Please close the top of the wheel well on a mobile robot, so that dirt from the tyre stays off the wiring above. There are two wells per robot and 100 robots a year.

Datum: wheel axis in x, robot's centreline in y, ground in z. Two steel ribs bound the well, with inner faces at x = ±143; they reach out to y = 230. Each has M3 threads at y = 160 and 210, z = 197. The chassis wall's outer face is at y = 140, and the ribs are welded to it in the corners. A side panel closes the well at y = 273.

The tyre rises to z = 168, and a spring's adjusting bolt to z = 176. Cables cross above z = 208. On one side of the robot, 4 mm cables climb past the well at x = ±138, y = 256. The cover bears nothing but its own weight and a resting cable.

With almost no load, 1.5 mm 5052 sheet is enough. It is laser-cut and bent twice into a shallow tray, and left bare.

The floor lies at z = 184, 8 mm above the adjusting bolt. Both flanges point up to z = 206. Their screws go in from inside the tray, where a key reaches them with the side panel off. Each flange has 0.3 mm of play to its rib and starts 5 mm from the wall, clear of the weld in the corner.

Beyond the flanges the floor runs on to y = 258, to cover the tyre's outer edge. Its outer corners are cut off by 20 mm at 45 degrees: a square corner would pass a climbing cable by only 2 mm.

The model, in FreeCAD:

```python
"""Well cover."""

import FreeCAD as App
import Part
from FreeCAD import Vector

SKIN = 1.5
SEAM = 0.3  # also the play between cut or bent pieces
PLATE = 3  # chassis plate
WALL_IN = 137
WALL_OUT = WALL_IN + PLATE
RIB_X = 143
COVER_Z, COVER_OUT, COVER_TAB, COVER_SCREW_Y, COVER_SCREW_Z = 184, 258, 226, (160, 210), 197  # wheel-well cover
X, Y, Z = Vector(1, 0, 0), Vector(0, 1, 0), Vector(0, 0, 1)
BOTH = (-1, 1)
CLEAR = {3: 3.4, 4: 4.5, 5: 5.5, 6: 6.6, 8: 9, 10: 11}


def along_z(points, z0, z1):
    outline = Part.makePolygon([Vector(x, y, z0) for x, y in points + points[:1]])
    return Part.Face(outline).extrude(Z * (z1 - z0))


def symmetric(*points):
    """An outline from its half at +x."""
    return [*points, *[(-x, y) for x, y in reversed(points)]]


def rounded(half, y0, y1, z0, z1, radius):
    """A block across the middle, its two lower edges along y rounded."""
    block = Part.makeBox(2 * half, y1 - y0, z1 - z0, Vector(-half, y0, z0))
    edges = [e for e in block.Edges
             if abs(abs(e.CenterOfMass.x) - half) < 1e-4 and abs(e.CenterOfMass.z - z0) < 1e-4]
    return block.makeFillet(radius, edges)


def bent(x, z, top, y0, y1, thick):
    """Channel of bent sheet, x and z on its middle line; the inside radius is one thickness."""
    outside = rounded(x + thick / 2, y0, y1, z - thick / 2, top, 2 * thick)
    inside = rounded(x - thick / 2, y0 - 1, y1 + 1, z + thick / 2, top + 1, thick)
    return outside.cut(inside)


x, z = RIB_X - SEAM - SKIN / 2, COVER_Z + SKIN / 2
cover = bent(x, z, COVER_SCREW_Z + 9, WALL_OUT + 5, COVER_TAB, SKIN)
floor = along_z(symmetric((x - 8, WALL_OUT + 1), (x - 8, COVER_OUT - 20), (x - 28, COVER_OUT)), COVER_Z, COVER_Z + SKIN)
cover = cover.fuse(floor).removeSplitter()

holes = [Part.makeCylinder(CLEAR[3] / 2, SKIN + 2, Vector(s * (x - SKIN / 2 - 1), y, COVER_SCREW_Z), X * s)
         for s in BOTH for y in COVER_SCREW_Y]
cover = cover.cut(holes)

result = cover
Part.show(result)
```
